The top of a steam autoclave's cabinet is wiped with ethanol and has mains wiring below; 600 a year. From its centre (x right, y rearward, mm), a 344 mm rim at (0, -55) and two 36 mm posts at (±195, -55) pass up through it at up to 134 °C, with lugs 6.5 below its top face, and it covers panels 502 x 547 outside with 18.5 corners, ending 4 down, with M4 threads 11 down at y = 0, ±226 and x = 0, ±205. It carries a 12 mm switch at (-195, -92), a 20 mm drain bush at (-191, 101), three 16 mm grommets at (205, 195), (-10, 200), (-60, 190), an M4 earth stud at (135, 222), and the console's 3.5 screws at x = -200, 60, 150 on y = 170 and x = -180, -20, 105 on y = 248. A silicone seal, grooved for 1.5 mm sheet, grips the edge of its opening, fits tightly round rim and posts, and stands on the lugs.

Spills must run off outside the cabinet, and hot metal must not touch the sheet. The deck is 1.5 mm stainless 304, laser cut and bent, with its corners welded and polished so that the skirt runs round them unbroken. The skirt is 19 mm deep and laps 15 mm over the panels, so water drips off outside them. It also stiffens the front strip, which is only 44 mm wide beside the opening.

Rim and posts share one opening, 4 mm clear all round. Only 5 mm separates a post from the rim, too little for a strip of sheet with air on both sides. The underside stays 5 mm above the lugs. The sheet alone would let spills through the 4 mm gap onto the wiring; the silicone seal on the opening's edge closes it, and must be in place before the autoclave is used.

Between the switch hole and the opening 9 mm of sheet remains. Along y = 170 the holes are 4.5 mm, to pass screws from below; along y = 248 they are 2.8 mm, so that screws from above bite in the deck. Three 4.5 mm holes in each skirt pass the M4 screws.

The model, in CadQuery:

```python
"""Deck. Top face on z = 0. The side skirts run on round the corners."""

import math

import cadquery as cq

WIDTH, DEPTH, CORNER_R = 505, 550, 20
DECK_Z, DECK_T, SKIRT = 775, 1.5, 19
SCREW_Z, FRONT_SCREWS, SIDE_SCREWS = 764, (-205, 0, 205), (-226, 0, 226)
PILOT = 2.8
CLEAR = 4.5
DECK_EARTH = (135, 222)
AXIS_Y = -55
RIM_R = 172
DECK_GAP = 4
POST_X = 195
POST_R = 18
SKIN = 3
SWITCH_Y = -37
SWITCH_D = 12
DRAIN_X = -191
DRAIN_Y = 101
GROMMETS, GROMMET_D = [(205, 195), (-10, 200), (-60, 190)], 16  # mains, signals, gauge hose
CONSOLE_BACK = 270
CONSOLE_FRONT = 157
BLOCK = 20
BLOCK_X = (-200, 60, 150)
CHASSIS_Y = CONSOLE_BACK - 2
CHASSIS_FOOT = 30
CHASSIS_SCREWS = (-180, -20, 105)


def flange(plane, edge, length, rise, t):
    """A square bend and its leg, with the leg's outer face at edge."""
    r, c = 2 * t, math.sqrt(0.5)
    return (
        cq.Workplane(plane)
        .moveTo(edge - r, 0)
        .threePointArc((edge - r + r * c, -r + r * c), (edge, -r))
        .lineTo(edge, -rise)
        .lineTo(edge - t, -rise)
        .lineTo(edge - t, -r)
        .threePointArc((edge - r + t * c, -r + t * c), (edge - r, -t))
        .close()
        .extrude(length / 2, both=True)
    )


def mouth(gap):
    """A cutter round the rim and both posts."""
    return (
        cq.Workplane("XY")
        .circle(RIM_R + gap)
        .extrude(-DECK_T)
        .pushPoints([(-POST_X, 0), (POST_X, 0)])
        .circle(POST_R + gap)
        .extrude(-DECK_T)
        .edges("|Z")
        .filter(lambda e: abs(e.Center().y) > 1)
        .fillet(12 - gap)
    )


t, x, y, tab = DECK_T, WIDTH / 2 - CORNER_R, DEPTH / 2 - CORNER_R, SKIRT - DECK_T

deck = (
    cq.Workplane("XY")
    .rect(WIDTH - 2 * t - 0.5, DEPTH - 2 * t - 0.5)
    .extrude(-t)
    .edges("|Z")
    .fillet(CORNER_R - t - 0.25)
    .cut(cq.Workplane("XY").rarray(WIDTH - 2 * t, 1, 2, 1).rect(2 * t, 2 * y).extrude(-t))
    .cut(cq.Workplane("XY").rarray(1, DEPTH - 2 * t, 1, 2).rect(2 * x, 2 * t).extrude(-t))
    .cut(mouth(DECK_GAP).translate((0, AXIS_Y, 0)))
)

# One side skirt with its two corners, and one end skirt
c = math.sqrt(0.5)
corner = (
    cq.Workplane("XY", origin=(0, 0, -SKIRT))
    .moveTo(WIDTH / 2, y)
    .threePointArc((x + CORNER_R * c, y + CORNER_R * c), (x, DEPTH / 2))
    .lineTo(x, DEPTH / 2 - t)
    .threePointArc((x + (CORNER_R - t) * c, y + (CORNER_R - t) * c), (WIDTH / 2 - t, y))
    .close()
    .extrude(tab)
)
skirts = (
    flange("XZ", WIDTH / 2, 2 * y - 1, SKIRT, t)
    .union(
        cq.Workplane("XY")
        .box(t, 2 * y, SKIRT - 2 * t, centered=(True, True, False))
        .translate(((WIDTH - t) / 2, 0, -SKIRT))
    )
    .union(corner)
    .union(corner.mirror("XZ"))
    .union(flange("YZ", DEPTH / 2, 2 * x - 1, SKIRT, t))
)
deck = deck.union(skirts).union(skirts.rotate((0, 0, 0), (0, 0, 1), 180))

# Screw holes through the skirts
for plane, screws, reach in (("YZ", SIDE_SCREWS, WIDTH), ("XZ", FRONT_SCREWS, DEPTH)):
    deck = deck.cut(
        cq.Workplane(plane)
        .pushPoints([(k, SCREW_Z - DECK_Z) for k in screws])
        .circle(CLEAR / 2)
        .extrude(reach, both=True)
    )

# Holes through the sheet
for places, d in (
    ([(-POST_X, AXIS_Y + SWITCH_Y)], SWITCH_D + 0.2),
    ([(DRAIN_X, DRAIN_Y)], 20.5),
    ([DECK_EARTH], 4),
    (GROMMETS, GROMMET_D),
    ([(k, CONSOLE_FRONT + SKIN + BLOCK / 2) for k in BLOCK_X], CLEAR),
    ([(k, CHASSIS_Y - CHASSIS_FOOT + 10) for k in CHASSIS_SCREWS], PILOT),
):
    deck = deck.cut(cq.Workplane("XY").pushPoints(places).circle(d / 2).extrude(2 * t, both=True))

result = deck
```
